Each eye of a rock breaker's arm cylinders turns on a fixed steel pin through a pair of these bearings. The eye is 130 mm wide with a 105 mm bore, and the pin measures 89.9 mm. Grease enters through a hole at the middle of the eye's width and must reach both bearings. The heaviest cylinder loads an eye with 371 kN while it rocks slowly through part of a turn. Dust and rain are constant, and worn bearings are replaced in the field. With three cylinders on a machine, 720 are needed a year.

Slow rocking under high load, with grease and some dirt, suits phosphor bronze on a hard pin: the bronze wears, and the pin is saved. I turn it from cast tube, seat and bore in one chucking, so that the wall is even.

Each bush is 58 mm long. A pair leaves a 14 mm gap in the middle of the eye, which serves as a grease chamber right under the inlet. A groove in the bore, 6 mm wide and 1.5 mm deep, stores more. Without groove and lead-ins about 50 mm bears, so the pressure is 371,000 / (2 x 90 x 50) = 41 MPa.

The outside is 105.09 mm for a press fit. The bore is made 90.15 mm, because pressing closes it by about half of the 0.15 mm allowance; some 0.17 mm of play remains on the pin. Lead-ins of 1 mm at both ends guide the bush into the eye and the pin into the bush.

The part in build123d (millimetres):

```python
"""Eye bush."""

from functools import cache
from build123d import *

EYE_PIN = 90
PRESS = 0.09
LEAD = 1
BUSH_OVERSIZE = 0.15  # pressing closes half of it, which leaves 0.17 of play on the pin
EYE_BUSH_D = 105
EYE_BUSH_L = 58
GREASE_WAY = 6


def half_section(points):
    """The section of a round piece, from (radius, z) points."""
    return Face(Wire.make_polygon([(r, 0, z) for r, z in points]))


def groove(z, width, face, bottom):
    return [(face, z - width / 2), (bottom, z - width / 2), (bottom, z + width / 2), (face, z + width / 2)]


def bush(d, bore, length):
    """With a grease groove round its middle."""
    r, b = (d + PRESS) / 2, (bore + BUSH_OVERSIZE) / 2
    with BuildPart() as part:
        revolve(half_section([(b + LEAD, 0), (r - LEAD, 0), (r, LEAD), (r, length - LEAD), (r - LEAD, length), (b + LEAD, length), (b, length - LEAD),
                              *groove(length / 2, GREASE_WAY, b, b + 1.5)[::-1], (b, LEAD)]), Axis.Z)
    return part.part


@cache
def make_eye_bush():
    return bush(EYE_BUSH_D, EYE_PIN, EYE_BUSH_L)


result = make_eye_bush()
```
